Please design the block that holds a square lathe tool on a quick-change post; 3,000 a year.

Datum: the post's face, at mid-length, level with the block's top.

- Post: 60° dovetail, 72 mm across sharp floor corners, narrowing to 60 mm, then straight; 13 mm deep. The tongue's tips reach nearly into the roots.
- Tool: 12.7 to 25.4 mm square, projecting from either end.
- Clamping: four vertical M12 × 1.75 × 30 screws, 31.5 mm forward, at ±31 and ±55 mm. Each has a 6 mm long dog point and pushes 10 kN. Cutting raises the load under an end screw to 22 kN.
- Height stud: M12 × 1.25, 23 mm forward, central. It enters 15.9 mm and seats on a 140° cone under 12.5 kN. Its full thread ends 10.4 mm down; below that is a 10 mm nose.

Stay within 145 mm length and 50 mm forward. Expect coolant, chips and constant changes.

The post faces wear and the clamp pries the slot open, so I use 42CrMo4, milled from flat bar, hardened, then ground where it meets the post.

The slot is open in front, since a closed one would leave only 2 mm for a front wall within 50 mm. Its back wall is 21 mm from the post's face, putting the screws 2.2 mm inside a 12.7 mm shank's front edge. This leaves 8 mm to the dovetail floor, or 7.7 mm at the relief.

The slot is 27 mm high to pass a 25.4 mm shank. The 20 mm upper lip gives the screws at least 13 mm of full thread. The 18 mm lower lip sees about 22,300 × 10.5 / (22 × 18² / 6) = 200 MPa.

The stud's hole is drilled 10.8 mm to 15 mm depth, leaving 3 mm of steel under its point. Dovetail roots are R0.5 to clear the tongue. A 0.3 mm relief, 48 mm wide, leaves only side strips of the floor to grind.

CAD program (CadQuery, mm):

```python
"""Body.

The origin is at mid-length, on the front face and level with the underside.
The brief's datum is at (0, 41, 65), and forward is -Y.
"""

from math import radians, tan
import cadquery as cq

LENGTH, THICKNESS, HEIGHT, EDGE = 130, 41, 65, 0.8
SLOT_FLOOR, SLOT_HEIGHT, SLOT_DEPTH, SLOT_RADIUS = 18, 27, 20, 0.5
SLOT_ROOF = SLOT_FLOOR + SLOT_HEIGHT
DOVETAIL_WIDTH, DOVETAIL_MOUTH, DOVETAIL_DEPTH, DOVETAIL_ANGLE = 72, 60, 13, 60
DOVETAIL_RADIUS = 0.5  # the roots are kept this small to clear the tips of the post's tongue
RELIEF_WIDTH, RELIEF_DEPTH = 48, 0.3  # in the middle of the floor
DOVETAIL_FLOOR = THICKNESS - DOVETAIL_DEPTH
FLANK_END = DOVETAIL_FLOOR + (DOVETAIL_WIDTH - DOVETAIL_MOUTH) / 2 * tan(radians(DOVETAIL_ANGLE))
THREAD = 12
FINE = 1.25
FINE_CORE = 10.8
COUNTERSINK = 13
DRILL_POINT = 140
POINT_SLOPE = 1 / tan(radians(DRILL_POINT / 2))
SCREW_INNER, SCREW_OUTER, SCREW_Y = 31, 55, 9.5
SCREW_PLACES = [(x, SCREW_Y) for x in (-SCREW_OUTER, -SCREW_INNER, SCREW_INNER, SCREW_OUTER)]
STUD_Y = 18
STUD_THREAD_DEPTH, STUD_DRILL_DEPTH = 10.5, 15  # the blind hole's full thread and full diameter
STUD_TAP_DEPTH = STUD_THREAD_DEPTH + 2 * FINE  # with the lead of a bottoming tap


def drill_point(d):
    return d / 2 * POINT_SLOPE


def drilled_hole(d, depth):
    """A blind hole that ends in the drill's point, with its mouth at the origin."""
    return (
        cq.Workplane("XZ")
        .polyline([(0, 0), (0, -depth - drill_point(d)), (d / 2, -depth), (d / 2, 0)])
        .close()
        .revolve(360, (0, 0, 0), (0, 1, 0))
    )


side = [(DOVETAIL_WIDTH / 2, DOVETAIL_FLOOR), (DOVETAIL_MOUTH / 2, FLANK_END), (DOVETAIL_MOUTH / 2, THICKNESS)]
dovetail = (
    cq.Workplane("XY")
    .polyline(side + [(-x, y) for x, y in reversed(side)])
    .close()
    .extrude(HEIGHT)
)

body = (
    cq.Workplane("XY")
    .box(LENGTH, THICKNESS, HEIGHT, centered=(True, False, False))
    .cut(dovetail)
)
body = (
    body.edges("|Z")
    .filter(lambda e: abs(e.Center().y - DOVETAIL_FLOOR) < 0.01)
    .fillet(DOVETAIL_RADIUS)
)
body = body.edges("|Z and (<Y or >Y)").chamfer(EDGE)
body = body.faces("<Z or >Z").edges().chamfer(EDGE)

relief = (
    cq.Workplane("XY", origin=(0, DOVETAIL_FLOOR, 0))
    .box(RELIEF_WIDTH, 2 * RELIEF_DEPTH, HEIGHT, centered=(True, True, False))
)
slot = (
    cq.Workplane("YZ", origin=(0, 0, SLOT_FLOOR))
    .rect(SLOT_DEPTH, SLOT_HEIGHT, centered=False)
    .extrude(LENGTH / 2, both=True)
    .edges("|X and >Y")
    .fillet(SLOT_RADIUS)
)
body = body.cut(relief).cut(slot)

body = (
    body.faces(">Z")
    .workplane(origin=(0, 0, 0))
    .pushPoints(SCREW_PLACES)
    .cskHole(THREAD, COUNTERSINK, 90, depth=HEIGHT - SLOT_ROOF)
)
body = (
    body.faces(">Z")
    .workplane(origin=(0, 0, 0))
    .pushPoints([(0, STUD_Y)])
    .cskHole(THREAD, COUNTERSINK, 90, depth=STUD_TAP_DEPTH)
    .cut(drilled_hole(FINE_CORE, STUD_DRILL_DEPTH).translate((0, STUD_Y, HEIGHT)))
)

result = body
```
